In a refrigerant recovery cart, liquid from the car boils off in a small upright vessel and leaves its oil behind. This part is the vessel's cylindrical wall. Heights are from the lowest point of the vessel.

- **Ends:** two dished steel caps, 200 mm apart over their crowns, are pushed over the wall and welded on. Each is 90.2 mm wide at its mouth and narrows to 89.0 mm. The mouths lie at 33.6 and 166.4 mm, and the wall should enter each by 10 mm.
- **Contents:** a heating coil and tubes that fill a circle of 71 mm. They must not touch the wall.
- **Support:** a flat steel bar, 38 mm high, is welded to the wall at a height of 70 mm and carries the vessel's 2 kg or so.
- **Pressure:** rated at 36 bar, above the 35 bar relief valve of the line.
- **Medium:** R134a and oil.
- **Volume:** 2,000 a year.

Steel tube of 88.9 × 2 mm is a stock size that meets every demand here, so the shell is only sawn to length.

At 36 bar the wall carries 3.6 × 43.45 / 2 = 78 MPa, a third of the 235 MPa yield of S235. That steel also welds well to the caps and the supporting bar.

The outside diameter fits the caps with 0.05 mm of play all round at the narrow end of their taper. As a cap is pushed on, the taper centres the tube and rounds it, so the ends need no turning.

The length is 153 mm: the 133 mm between the caps' mouths and 10 mm inside each. The bore of 84.9 mm leaves about 7 mm round the coil and tubes.

There are no holes in the wall. All connections can go through the top cap, which leaves the cylinder at its full strength. The vessel is coated once it is welded and tested.

The part in build123d (millimetres):

```python
"""Separator shell. Its lower end is at z = 0, which lies 23.5 mm above the lowest point of the vessel."""

from build123d import *

UP = (0, 0, 1)
CUT = Mode.SUBTRACT
SHELL_WALL = 2
SEP_D = 88.9
SEP_SHELL = (23.5, 176.5)


def on(point, way=UP, across=None):
    """A place whose z points one way, and whose x points across."""
    return Plane(point, x_dir=across, z_dir=way).location


def boss(d, length, *starts, way=UP, mode=Mode.ADD):
    with Locations(*(on(start, way) for start in starts or [(0, 0, 0)])):
        Cylinder(d / 2, length, align=(Align.CENTER, Align.CENTER, Align.MIN), mode=mode)


def drill(d, depth, *starts, way=UP):
    boss(d, depth, *starts, way=way, mode=CUT)


def make_ring(d, bore, length):
    with BuildPart() as ring:
        boss(d, length)
        drill(bore, length)
    return ring.part


d = SEP_D
ends = SEP_SHELL

result = make_ring(d, d - 2 * SHELL_WALL, ends[1] - ends[0])
```
